- Beam that presses a transformer yoke from front or rear and seats three coils. One design for all four places; 1,200 a year.
- Datum: middle of its yoke-side face; x right as seen from the yoke, y outward, z towards the coils.
- Yoke: x ±253, z −27 to 58. A pair of beams presses it with 24 kN. Two bolts in 10 mm sleeves cross it at x ±80, z 0; upper beams must shift 3 mm on them.
- Coil blocks press on z 40 with 600 N each, 36 either side of x 0 and ±205, y 2 to 77.
- M10 at y 27: tie rods, x ±322, 1.8 kN, each through an 18 mm steel tube that is welded to both flanges before painting, so that they share the pull; lifting eyes, x ±286, 850 N, on z −40.
- On z −40, y 37: saddles, M10, x ±205; earth, M8, x 45.
- M8 brackets at y 55: x ±329, −140, 65 on z 40; x −140, 75, 255 on z −40.
- Earth stud, M8: x −298, z 0.

The beam squeezes in one direction and carries the coils in another, so it is a channel: the web presses the yoke and a flange seats the coils. It is laser-cut from 4 mm S235, bent and painted, 690 long, 80 high and 70 wide.

With rods at ±322, the blocks bend it by 1,800 × 322 − 600 × (241 + 169 + 36) = 312 N m. Where both flanges are drilled the section modulus is about 20 cm³, which gives 16 MPa. It bows by less than 0.1 mm, so all coils are pressed alike.

Four M10 holes at x ±265 lie beyond the yoke's ends, so those bolts need no holes in the core steel. For the sleeved bolts there are upright slots, 11 wide and 17 high. They let an upper clamp move 3 mm up or down until the coils have set its height.

Every clamp gets the whole hole pattern. Some holes stay empty in each place, but there is only one blank to cut and stock.

CAD program (build123d, mm):

```python
"""Yoke clamp. Channel with its web on y = 0, open toward +y; the flange at +z faces the coils. One hole pattern serves all four."""

from build123d import *

SIDES = (-1, 1)
CLEAR = {4: 4.5, 6: 6.6, 8: 9, 10: 11, 12: 13.5}
FOOT_X = 322
LEG_W = 85
STACK = 138
WINDOW_W = 120
LEG_PITCH = LEG_W + WINDOW_W
FRAME_T = 4
CLAMP_L = 690
CLAMP_H = 80
CLAMP_W = 70
LINER_T = 1
CLAMP_Y = STACK / 2 + LINER_T
CLAMP_BOLT_X = 265
CLAMP_BOLT_PITCH = 28
YOKE_BOLT_X, YOKE_HOLE = 80, 11  # M8 through the yoke beside the centre leg's mitre, 6 kN each (10 N m)
CLAMP_FLOAT = 3  # up or down, in the slots round the sleeves: the coils set the height of the upper clamps
TIE_X = FOOT_X
TIE_Y = 97
EYE_X = TIE_X - 36
FLANGE_HOLE_Y = 107  # the row in each clamp's outer flange for saddles and earthing
FRAME_EARTH_X = -45  # the core's strip and the frame's stud
CLAMP_BOND_X = 298
ARM_Y = -125
ARM_XS = (-329, -65, 140, 329)
SUPPLY_TIE_XS = (-255, -75, 140)


def bent(path, t, radius=None):
    """Section of sheet t thick that lies to the left of a path; the inside radius is t, unless one is given."""
    radius = radius or t
    points = [Vector(*p) for p in path]
    ways = [(b - a).normalized() for a, b in zip(points, points[1:])]
    lefts = [Vector(-w.Y, w.X) for w in ways]
    mitres = [lefts[0], *((a + b) / (1 + a.dot(b)) for a, b in zip(lefts, lefts[1:])), lefts[-1]]
    others = [p + m * t for p, m in zip(points, mitres)]
    with BuildSketch() as section:
        Polygon(*points, *others[::-1], align=None)
        for a, b, near, far in zip(ways, ways[1:], points[1:], others[1:]):
            inside, outside = (far, near) if a.cross(b).Z > 0 else (near, far)
            fillet(section.vertices().sort_by_distance(inside)[0], radius)
            fillet(section.vertices().sort_by_distance(outside)[0], radius + t)
    return section.sketch


def channel(width, height, t):
    """Section of a formed channel with its web on x = 0, open toward +x."""
    return bent([(width, height), (0, height), (0, 0), (width, 0)], t)


def in_flange(side, y, *xs):
    return [(s * x, y - CLAMP_Y, side * CLAMP_H / 2) for s in SIDES for x in xs]

with BuildPart() as clamp:
    extrude(Plane.YZ * Pos(0, -CLAMP_H / 2) * channel(CLAMP_W, CLAMP_H, FRAME_T), CLAMP_L / 2, both=True)
    with Locations(Plane.XZ):
        with GridLocations(2 * CLAMP_BOLT_X, CLAMP_BOLT_PITCH, 2, 2):
            Hole(CLEAR[10] / 2, FRAME_T)
        with Locations((-CLAMP_BOND_X, 0)):
            Hole(CLEAR[8] / 2, FRAME_T)
    with BuildSketch(Plane.XZ):
        with GridLocations(2 * YOKE_BOLT_X, 0, 2, 1):
            SlotCenterToCenter(2 * CLAMP_FLOAT, YOKE_HOLE, rotation=90)
    extrude(amount=-FRAME_T, mode=Mode.SUBTRACT)
    with Locations(*in_flange(1, TIE_Y, TIE_X), *in_flange(-1, TIE_Y, TIE_X, EYE_X), *in_flange(-1, FLANGE_HOLE_Y, LEG_PITCH)):
        Hole(CLEAR[10] / 2, FRAME_T)
    with Locations(*[(-x, -ARM_Y - CLAMP_Y, side * CLAMP_H / 2) for side, xs in zip(SIDES, (SUPPLY_TIE_XS, ARM_XS)) for x in xs],
                   (-FRAME_EARTH_X, FLANGE_HOLE_Y - CLAMP_Y, -CLAMP_H / 2)):
        Hole(CLEAR[8] / 2, FRAME_T)

result = clamp.part
```
